An electronics case is screwed to the flat side of a drone's drive unit and sealed by a gasket. The case is wider than the flat, so its long edges overhang rounded corners. A part between them must give the gasket a level seat.

From the case's centre:
- Case rim: 240 × 120 mm, with 9 mm corners.
- Gasket: 5 mm wide, along the rim.
- Fixing tabs: 38 mm wide, reaching 14 mm past each end, with M4 screws at ±127, ±10 mm.
- The flat is 106 mm wide; beyond it the corners fall away at 12 mm radius.
- A 10 × 25 mm plug stands on the flat, 96 mm toward one end, its long side across the case.
- The drive unit's wall is closed except at screws and plug.
- Outdoors, in rain. Every gram counts.
- Volume: 80 a year.

At the case's edge, 7 mm past the flat, the rounded corner has dropped by 2.3 mm, more than a gasket can follow. A flat sheet bridges that gap.

I use 5052-H32, 1 mm thick, laser-cut in one operation. The outline follows the rim and both tabs, so the tabs stand on the same sheet as the gasket and set its squeeze. Where they join the body, the corners are rounded to 7 mm.

The wall behind already closes the case, so the middle can go. A window of 184 × 92 mm saves about 45 g of the 80 g blank. It leaves 14 mm along each long edge: half lies on the flat, where the sheet is bedded, and half carries the gasket over the corner. The plug gets an opening of 13 × 28 mm, and the screws 4.5 mm holes.

The part in FreeCAD (millimetres):

```python
"""Case floor. Bedded on the shell, it carries the gasket over the shell's round corners.

The case's centre is at X = 1240, Y = 0; the gasket lies on the face at Z = 0, and the shell is below.
"""

import FreeCAD as App
import Part
from FreeCAD import Vector

HARNESS_X = 1144
CASE_X = (1120, 1360)
CASE_W = 120
CASE_R = 9
CASE_WALL = 2
CASE_TAB = (14, 38, 5)
FLOOR_WINDOW = ((1162, 1346), 46)  # in the case's floor, where the shell closes it: from, to, half width
CASE_FLOOR = 1
TRUNK_PLUG = (10, 25, 13)
BOTH = (1, -1)


def mean(pair):
    return (pair[0] + pair[1]) / 2


def extent(pair):
    return pair[1] - pair[0]


def upright_edges(shape):
    return [e for e in shape.Edges if e.BoundBox.ZLength > CASE_FLOOR / 2]


def rounded_plate(x, length, width, radius):
    """A plate as thick as the floor, centred on (x, 0), with its top at Z = 0."""
    plate = Part.makeBox(length, width, CASE_FLOOR, Vector(x - length / 2, -width / 2, -CASE_FLOOR))
    return plate.makeFillet(radius, upright_edges(plate))


CASE_SCREWS = [(x, s * 10) for x in (CASE_X[0] - CASE_TAB[0] / 2, CASE_X[1] + CASE_TAB[0] / 2) for s in BOTH]


def case_outline():
    return rounded_plate(mean(CASE_X), extent(CASE_X), CASE_W, CASE_R)


def case_foot():
    tabs = rounded_plate(mean(CASE_X), extent(CASE_X) + 2 * CASE_TAB[0], CASE_TAB[1], 4)
    foot = tabs.fuse(case_outline()).removeSplitter()
    corners = [
        e for e in upright_edges(foot)
        if abs(abs(e.CenterOfMass.y) - CASE_TAB[1] / 2) < 0.01
        and CASE_X[0] - 0.01 < e.CenterOfMass.x < CASE_X[1] + 0.01
    ]
    return foot.makeFillet(CASE_R - CASE_WALL, corners)


openings = [Part.makeCylinder(4.5 / 2, CASE_FLOOR, Vector(x, y, -CASE_FLOOR)) for x, y in CASE_SCREWS]
openings.append(rounded_plate(HARNESS_X, TRUNK_PLUG[0] + 3, TRUNK_PLUG[1] + 3, 1.5))
openings.append(rounded_plate(mean(FLOOR_WINDOW[0]), extent(FLOOR_WINDOW[0]), 2 * FLOOR_WINDOW[1], CASE_R))

result = case_foot().cut(openings)
Part.show(result)
```
